Two water ports hang from copper pipes inside a cooler door. Steady them, so that hoses and spanners do not work the pipes. Measure x from the door's centre, y forward from the rack's face, z from the floor.

Both ports are vertical hexagons, 50 mm across flats and parallel to each other, with two flats of each parallel to the rack's face, from z 1,872 to 1,886. Their centres are at x -217.8, y 41.7 and at x -307, y 42. The rack's face is the limit behind; the frame's side is at x -350 there.

The only mounting is an upright flange whose face is at y 92, with M6 nuts at x -165 and -115, z 1,920. It belongs to a welded shell and may be 3 out in height and 1.5 sideways.

Allow 100 N sideways at the farther port. Fitters counter-hold the port with a second spanner for final tightening. The fittings are cold and may sweat. 600 a year.

Sweating fittings and spanners would soon spoil a painted part, so this is bare 304 stainless, 3 mm, laser-cut, folded once and tumbled.

A level plate at z 1,877 to 1,880 surrounds both hexagons near their mid-height. Its two hexagonal holes are 51 across flats: 0.5 of play on each side lets the plate slip on, yet stops a port from turning far. The plate tapers toward the screws, where there is no port to hold.

At its front edge an 80 wide flange rises 55 to reach the nuts. Its slots, 14 high and 10 wide, take up the shell's scatter round M6 screws, and need heavy washers to bridge them.

The farther port is 167 from the middle of the screws, so 100 N twists the flange with 16.7 N m: 3 × 16,700 / (80 × 3²) = 70 MPa in shear, against about 120 at yield. That margin is why the second spanner matters.

CAD program (FreeCAD, mm):

```python
"""Port bracket. Holds the ports' hexagons against the spanner and the hoses' pull.

Here z = 0 is the plate's underside, 1,877 above the floor. y = 0 is the rack's face, and y runs toward the rack, so that all places forward of the face are negative.
"""

import FreeCAD as App
import Part
from FreeCAD import Vector
from math import cos, radians, sin

COIL_Y = -142
COIL_Z = 164
FIN_H = 23
SPREADERS = 15
SPREADER_H = 14
SIDE_T = 1
TUBE_PITCH = FIN_H + SPREADER_H
ROW = 20
CORE_H = 2 * SIDE_T + FIN_H + SPREADERS * TUBE_PITCH
CORES = [COIL_Z + CORE_H * k for k in range(3)]
COIL_H = len(CORES) * CORE_H
HEADER_X = -307
PIPE_R = 60
HEADERS = {"supply": (COIL_Y + ROW, 42), "return": (COIL_Y - ROW, 90)}  # y, turn of the bend
MOUNT_Y = -92
MOUNT_OUT = 16
MOUNT_SLOT = (14, 10)
MOUNT_Z = (COIL_Z - MOUNT_OUT, COIL_Z + COIL_H + MOUNT_OUT)
PORT_AF = 50
PORT_PLATE_Z = 1877
PORT_SCREWS = (-165, -115)
PORT_AT = [(HEADER_X + 2 * PIPE_R * cos(radians(turn)), y + 2 * PIPE_R * sin(radians(turn))) for y, turn in HEADERS.values()]
BRACKET_T = 3


def prism(points, direction):
    return Part.Face(Part.makePolygon(points + points[:1])).extrude(direction)


t, left, right = BRACKET_T, HEADER_X - 35, PORT_SCREWS[1] + 15
front, rear = MOUNT_Y + 2 * t, PORT_AT[0][1] + 32

outline = [(left, front), (right, front), (right, front + 15), (PORT_AT[0][0] + 30, rear), (left, rear)]
plate = prism([Vector(x, y, 0) for x, y in outline], Vector(0, 0, t))
corners = [e for e in plate.Edges if e.BoundBox.ZLength > t / 2 and e.BoundBox.XMax < right - 1]
plate = plate.makeFillet(5, corners)

port_r = (PORT_AF + 1) / 2 / cos(radians(30))
ports = [
    prism([Vector(x + port_r * cos(radians(a)), y + port_r * sin(radians(a)), 0) for a in range(0, 360, 60)], Vector(0, 0, t))
    for x, y in PORT_AT
]

# Flange, folded up with an inside radius of one thickness
flange_start = PORT_SCREWS[0] - 15
flange_h = MOUNT_Z[1] + 12 - PORT_PLATE_Z
c = cos(radians(45))
p1 = Vector(flange_start, front, 0)
p2 = Vector(flange_start, MOUNT_Y, 2 * t)
p3 = Vector(flange_start, MOUNT_Y, flange_h)
p4 = Vector(flange_start, MOUNT_Y + t, flange_h)
p5 = Vector(flange_start, MOUNT_Y + t, 2 * t)
p6 = Vector(flange_start, front, t)
profile = Part.Wire([
    Part.Arc(p1, Vector(flange_start, front - 2 * t * c, 2 * t - 2 * t * c), p2).toShape(),
    Part.LineSegment(p2, p3).toShape(),
    Part.LineSegment(p3, p4).toShape(),
    Part.LineSegment(p4, p5).toShape(),
    Part.Arc(p5, Vector(flange_start, front - t * c, 2 * t - t * c), p6).toShape(),
    Part.LineSegment(p6, p1).toShape(),
])
flange = Part.Face(profile).extrude(Vector(right - flange_start, 0, 0))

# Upright slots for the bracket's M6 screws
slots = []
slot_r = MOUNT_SLOT[1] / 2
slot_y = MOUNT_Y - 4
low = MOUNT_Z[1] - PORT_PLATE_Z - (MOUNT_SLOT[0] - MOUNT_SLOT[1]) / 2
high = MOUNT_Z[1] - PORT_PLATE_Z + (MOUNT_SLOT[0] - MOUNT_SLOT[1]) / 2
for x in PORT_SCREWS:
    a, b = Vector(x - slot_r, slot_y, low), Vector(x + slot_r, slot_y, low)
    d, e = Vector(x + slot_r, slot_y, high), Vector(x - slot_r, slot_y, high)
    slot = Part.Wire([
        Part.Arc(a, Vector(x, slot_y, low - slot_r), b).toShape(),
        Part.LineSegment(b, d).toShape(),
        Part.Arc(d, Vector(x, slot_y, high + slot_r), e).toShape(),
        Part.LineSegment(e, a).toShape(),
    ])
    slots.append(Part.Face(slot).extrude(Vector(0, 8, 0)))

result = plate.cut(ports).fuse(flange).cut(slots).removeSplitter()
Part.show(result)
```
